The front half of a clamp that holds a telemetry radio on a drone's leg.

- The leg is a 12 mm tube with a 1.5 mm wall, 10° from upright. It has one 3.2 mm hole in its front, at the clamp's height.
- The rear half carries the radio. It has M3 threads 16.5 mm to each side of the leg's axis, and its face is 0.1 mm behind that axis.
- The clamp mustn't slide down or turn on the smooth tube, even if its grip loosens with vibration. Radio and antenna weigh 32 g, and a hard landing is 9 g.
- Everything is tightened from the front, with a hex key.
- Used outdoors. 40 needed a year.

Friction alone could let go as the plastic creeps, so the hole in the leg gets a screw. In the middle of the bar I put a boss that reaches 10.5 mm from the leg's axis. That is room for a 4 mm heat-set insert and 0.5 mm to the tube. An M3 x 6 screw through it ends 4.5 mm from the axis, level with the inside of the tube's wall, and keys the clamp against sliding and turning.

The load is only 3 N, so PA12 is ample, and printing gives the bore, boss and cross holes in one go.

The bar is 44 mm long, 10 high and 6.9 thick beside the boss, with 3.4 mm holes at ±16.5 mm. Its face too stays 0.1 mm short of the axis. The two halves start 0.2 mm apart and squeeze the tube before they meet.

The part in CadQuery (millimetres):

```python
"""Radio bar."""

import cadquery as cq

CLEAR = 3.4
INSERT_D, INSERT_L = 4, 4  # heat-set insert
LEG_D = 12
CLAMP_GAP = 0.1  # each half of a printed clamp gives so much, then meets the other
RADIO_CLAMP = (42, 44, 16.5)
CLAMP_H, CLAMP_T = 10, 6.9


def clamp_half(clamp, side, boss):
    """Half a clamp round the leg, on the front (side -1) or the back (1), boss thick in its middle."""
    _, length, screws = clamp
    half = cq.Workplane("XZ", origin=(0, side * CLAMP_GAP, 0)).slot2D(length, CLAMP_H).extrude(-side * CLAMP_T)
    middle = (
        cq.Workplane("XY", origin=(0, 0, -CLAMP_H / 2))
        .polyline([(-9, side * CLAMP_GAP), (9, side * CLAMP_GAP), (9, side * CLAMP_T), (5, side * boss), (-5, side * boss), (-9, side * CLAMP_T)])
        .close()
        .extrude(CLAMP_H)
    )
    leg = cq.Workplane("XY").circle(LEG_D / 2).extrude(CLAMP_H, both=True)
    holes = (
        cq.Workplane("XZ")
        .pushPoints([(s * screws, 0) for s in (-1, 1)])
        .circle((CLEAR if side < 0 else INSERT_D) / 2)
        .extrude(2 * CLAMP_T, both=True)
    )
    return half.union(middle).cut(leg).cut(holes)


CLAMP_BOSS = LEG_D / 2 + INSERT_L + 0.5
clamp = RADIO_CLAMP

half = clamp_half(clamp, -1, CLAMP_BOSS)
bar = half.cut(cq.Workplane("XZ").circle(INSERT_D / 2).extrude(20))

result = bar
```
